The end of a robot's forearm carries a forked wrist on two short shafts, one from each side; 2,000 a year in all. All distances run outward from the forearm's middle plane. The forearm's iron end is 140 mm across with its face at 66 mm. It may be bored and tapped there, but a cable slot takes the middle out to 15 mm. The wrist's lug lies outside it, and the shaft must enter from outside through a 74 mm hole in it. A 70 × 90 × 10 mm lip seal runs at 96 to 106 mm. A 30211 taper bearing (bore 55 mm) has its cone between 109.25 and 130.25 mm, pushed inward by a cap whose floor is at 136 mm. One shaft can see 20 kN across it at the bearing. It must be removable with hand tools.

Removal with hand tools rules out a press fit in the forearm, so one M12 screw runs through the stub's middle and clamps it. Its head sits in a 20.5 mm counterbore, 13 mm deep, and clears the cap. Once the screw is gone, the stub's end stands only 1 mm past the cone, inside the bearing, and plain holes would leave a puller nothing to hold. So the counterbore is tapped M22 × 1.5, 8 mm deep, and a puller draws the stub out with its bearing. The other 5 mm are the tap's run-out, and the screw's 18 mm head passes the thread.

From the inside out there are three steps. A 54.98 mm spigot, 28 mm long, slides into the forearm and takes the side load. A 70 mm collar seats on the forearm's face, passes the 74 mm hole, carries the seal and ends at 109.25 mm as the cone's stop. A 55.02 mm journal then holds the cone and ends at 131.25 mm, 1 mm past it.

The bearing's taper puts its load centre at 111 mm. 20 kN at 45 mm from the face gives 0.9 kN m, or 55 MPa in the spigot. The taper also turns 20 kN into an inward thrust of about 6.7 kN, which adds to the screw's pull of about 60 kN. The collar's seat, a ring from 55 to 70 mm, begins to lift at one edge when the moment passes this force times 14 mm, or 0.93 kN m. So the collar stays seated, but by only 4%, and the screw must be class 12.9 and tightened with a torque wrench. The load reverses, so the steel is 42CrMo4, turned, tempered, and ground on spigot, seal land and journal.

CAD program (CadQuery, mm):

```python
"""Wrist stub."""

import cadquery as cq

SNUG = 0.02  # a bearing's journal over its bore, m6
PUSH = 0.02  # a journal or stub under its bore, g6, where screws clamp it
LEAD = 0.8
CLEAR = {12: 13.5}

# taper roller bearing 30211
BORE, WIDTH, CONE = 55, 22.75, 21

FORK_SPIGOT = 8

# wrist fork: widths count from the middle
SEAL = 70
ROOT = 28
HUB = 66
OUTSIDE = 140

WRIST_STUB_SCREW, WRIST_STUB_HEAD = 12, (20.5, 13)
WRIST_STUB_PULLER = (22, 8)  # M22 x 1.5 in the mouth of the head's counterbore: a puller on it draws the stub out with its bearing

start = HUB - ROOT
cone_at = OUTSIDE - FORK_SPIGOT - WIDTH
stub_end = cone_at + CONE + 1

# Spigot, collar with the seal's land, and journal
spigot = (
    cq.Workplane("XY", origin=(0, 0, start))
    .circle((BORE - PUSH) / 2)
    .extrude(HUB - start)
    .faces("<Z")
    .chamfer(LEAD)
)
collar = (
    cq.Workplane("XY", origin=(0, 0, HUB))
    .circle(SEAL / 2)
    .extrude(cone_at - HUB)
    .edges("%CIRCLE")
    .chamfer(LEAD)
)
journal = (
    cq.Workplane("XY", origin=(0, 0, cone_at))
    .circle((BORE + SNUG) / 2)
    .extrude(stub_end - cone_at)
    .faces(">Z")
    .chamfer(LEAD)
)

result = (
    spigot.union(collar)
    .union(journal)
    .faces(">Z")
    .workplane(origin=(0, 0, stub_end))
    .cboreHole(CLEAR[WRIST_STUB_SCREW], *WRIST_STUB_HEAD)
    .faces(">Z")
    .workplane(origin=(0, 0, stub_end))
    .hole(*WRIST_STUB_PULLER)
)
```
